Each side brush of a robot vacuum hangs under the base and is driven by a belt above it. We need the upright piece that joins the two.

From the floor up: the brush works in a round recess, 38 mm across, with its roof at 15 mm. A hollow tower rises from there to 37 mm and is the only bearing. Its bore is 6.2 mm at the top and widens evenly to 6.8 mm at the bottom. The belt runs at 43.3 mm on a pulley, and the shell's ceiling is at 45.6 mm. Pulley and brush hub will be shaped to fit what you choose. The pulley is held by a 2.2 x 6.5 mm tapping screw from above. Users must be able to push the brush on from below and pull it off, to clear hair.

Expect 125 rpm, up to 3 mN m and a belt pull of about 0.5 N. The tower is ABS. Two per robot, 400,000 a year.

It runs in a plain plastic bore, so I use acetal, which slides well on ABS. The shaft is 6.0 mm at the top and widens downward by the same 0.8 degrees as the tower. The play is then about 0.2 mm over the whole length, and the taper is also the draft that the mould needs.

A collar stops 0.2 mm under the recess's roof and takes the upward push. Torque passes through hexagons: 4.6 mm across flats for the pulley, 6 mm for the brush. Below the collar, a flange 17 mm across and 1.2 mm thick gives the brush an edge to snap over, and its width steadies the brush against tilting.

A solid piece would sink, so it is cored from both ends: a 1.75 mm pilot hole for the screw from above, and a 3.4 mm core from below. A 1.5 mm web is left between them. The mould parts at the flange.

The model, in CadQuery:

```python
"""Brush spindle. Runs in its tower, with a hexagon at each end."""

from math import cos, radians, tan
import cadquery as cq

DRAFT, RIB_DRAFT = 1, 0.8
RIB = 1.2
PLAY = 0.2
LEAD_IN = 0.3
SMALL_L = 6.5
SMALL_PILOT = 1.75
RECESS_Z = 15
TOWER_Z = 37
FLANGE_D = 17
FLANGE_Z = 11
SPINDLE_D, SPINDLE_Z, SPINDLE_TOP_Z, BRUSH_HEX, PULLEY_HEX = 6, 5.6, 41.6, 6, 4.6


def lean(height, angle=DRAFT):
    return height * tan(radians(angle))


def turned(points):
    """The (radius, z) profile, revolved about the spindle's axis."""
    return cq.Workplane("XZ").polyline(points).close().revolve(360, (0, 0), (0, 1))


def hexagon(across_flats, z0, z1, angle=RIB_DRAFT):
    """A hexagon at z0, extruded to z1 and narrowing by its draft."""
    plane = cq.Plane(origin=(0, 0, z0), xDir=(1, 0, 0), normal=(0, 0, z1 - z0))
    return (
        cq.Workplane(plane)
        .polygon(6, across_flats / cos(radians(30)))
        .extrude(abs(z1 - z0), taper=angle)
    )


collar_z, top_z = RECESS_Z - PLAY, TOWER_Z + PLAY
flange_top_z = FLANGE_Z + RIB
body = turned([
    (0, FLANGE_Z),
    (FLANGE_D / 2, FLANGE_Z),
    (FLANGE_D / 2 - lean(RIB), flange_top_z),
    (8.4 / 2 + lean(collar_z - flange_top_z), flange_top_z),
    (8.4 / 2, collar_z),
    (SPINDLE_D / 2 + lean(top_z - collar_z, RIB_DRAFT), collar_z),
    (SPINDLE_D / 2, top_z),
    (0, top_z),
])

# A hole from the top, with a lead-in
pilot_z = SPINDLE_TOP_Z - SMALL_L
pilot = turned([
    (0, pilot_z),
    (SMALL_PILOT / 2, pilot_z),
    (SMALL_PILOT / 2, SPINDLE_TOP_Z - LEAD_IN),
    (SMALL_PILOT / 2 + LEAD_IN, SPINDLE_TOP_Z),
    (0, SPINDLE_TOP_Z),
])

core_z = pilot_z - 1.5
core = turned([
    (0, SPINDLE_Z),
    (3.4 / 2, SPINDLE_Z),
    (3.4 / 2 - lean(core_z - SPINDLE_Z, RIB_DRAFT), core_z),
    (0, core_z),
])

result = (
    body
    .union(hexagon(PULLEY_HEX, top_z, SPINDLE_TOP_Z))
    .union(hexagon(BRUSH_HEX, FLANGE_Z, SPINDLE_Z))
    .cut(pilot)
    .cut(core)
)
```
